On a coaxial multirotor the lower motor hangs upside down beneath the arm's tip. It needs a carrier of its own, because the upper motor covers any screws put in from above.

Measured from the motor axis, with x outward along the arm:
- the motor's four M3 threads are on a 19 mm circle, at 45 degrees to x;
- the carrier bolts up to the arm's flat underside with M3 at (18, ±14.5) and (-22.5, ±9.5);
- over each motor screw the arm has a pocket 6.5 mm across, with 1.95 mm of free height;
- the motor turns within 37.2 mm diameter;
- a key must reach a screw on the axis, with a head 5.7 mm across.

The motor pushes up with about 32 N and twists with 0.64 N m. Make 2,000 a year.

In flight the motor presses this plate against the arm, so the arm takes the bending. The bolts carry only the drive's weight and its torque: 0.64 N m at about 24 mm radius is some 7 N a bolt. A 3 mm plate of phenolic laminate is enough, drilled and routed from sheet.

The motor screws go in from the upper face while the plate is on the bench. Their button heads, 1.65 mm high, then disappear into the arm's pockets and the plate seats flat.

The outline is about 56 mm long. Two ears carry the outer bolts and a straight-ended neck the inner ones, all clear of the turning bell. All eight screw holes are 3.2 mm, and an 8 mm hole on the axis lets the key through. There are no pockets or steps, so the plate is cut from one side.

The part in build123d (millimetres):

```python
"""Tip plate. Carries the inverted motor, whose screws the upright one would hide.

The origin is at the craft's centre, so the motor axis stands at x = REACH; x points outward along the arm."""

import math
from build123d import *

M3_CLEAR = 3.2
REACH = 479 / 2
DECK_T = 3
TIP_HALF = 19.5
EAR_BOLT, NECK_BOLT = (REACH + 18, 14.5), (REACH - 22.5, 9.5)
SHAFT_RELIEF_D = 8
MOTOR_PCD = 19  # four M3 on the standard 19 mm circle


def on_arm(along, across, *rest):
    """The point (along, across), turned 45 degrees anticlockwise about the origin."""
    return ((along - across) * math.sqrt(0.5), (along + across) * math.sqrt(0.5), *rest)


def flipped(corners, sx=1, sy=1):
    """Mirrored corners, still in the same sense of rotation."""
    return [(sx * x, sy * y, *rest) for x, y, *rest in corners][::sx * sy]


def four(x, y):
    return [(x, y), (-x, y), (-x, -y), (x, -y)]


def roundings(corners):
    """For each corner: where its arc starts, its middle, where it ends, and the radius (negative for a right turn)."""
    arcs = []
    for before, (x, y, radius), after in zip(corners[-1:] + corners, corners, corners[1:] + corners[:1]):
        corner = Vector(x, y)
        back, ahead = (Vector(*before[:2]) - corner).normalized(), (Vector(*after[:2]) - corner).normalized()
        half = math.radians(back.get_angle(ahead)) / 2
        reach, sag = radius / math.tan(half), radius / math.sin(half) - radius
        arcs.append((corner + back * reach, corner + (back + ahead).normalized() * sag, corner + ahead * reach, math.copysign(radius, ahead.cross(back).Z)))
    return arcs


def outline(corners):
    """A sketch with rounded corners."""
    arcs = roundings(corners)
    with BuildSketch() as sketch:
        with BuildLine():
            for (start, middle, end, radius), following in zip(arcs, arcs[1:] + arcs[:1]):
                if radius:
                    ThreePointArc(start, middle, end)
                if (following[0] - end).length > 1e-6:
                    Line(end, following[0])
        make_face()
    return sketch.sketch


MOTOR_SCREWS = four(*on_arm(MOTOR_PCD / 2, 0))
TIP_BOLTS = [(x, side * y) for x, y in (EAR_BOLT, NECK_BOLT) for side in (1, -1)]
TIP_SIDE = [(REACH - 13, -TIP_HALF, 15), (REACH + 9, -TIP_HALF, 12), (REACH + 21, -24, 6), (REACH + 28, -13, 6)]
TIP = [*TIP_SIDE, (REACH + 17, 0, 9), *flipped(TIP_SIDE, 1, -1)]
TIP_PLATE = [(REACH - 29, -13.5, 3), *TIP, (REACH - 29, 13.5, 3)]
TIP_PLATE_HOLES = {M3_CLEAR: [*TIP_BOLTS, *[(REACH + x, y) for x, y in MOTOR_SCREWS]], SHAFT_RELIEF_D: [(REACH, 0)]}
corners = TIP_PLATE
thickness = DECK_T
holes = TIP_PLATE_HOLES
windows = ()

with BuildPart() as part:
    extrude(outline(corners), thickness, dir=(0, 0, 1))
    for window in windows:
        extrude(outline(window), thickness, dir=(0, 0, 1), mode=Mode.SUBTRACT)
    for diameter, places in holes.items():
        with Locations(*places):
            Hole(diameter / 2)

result = part.part
```
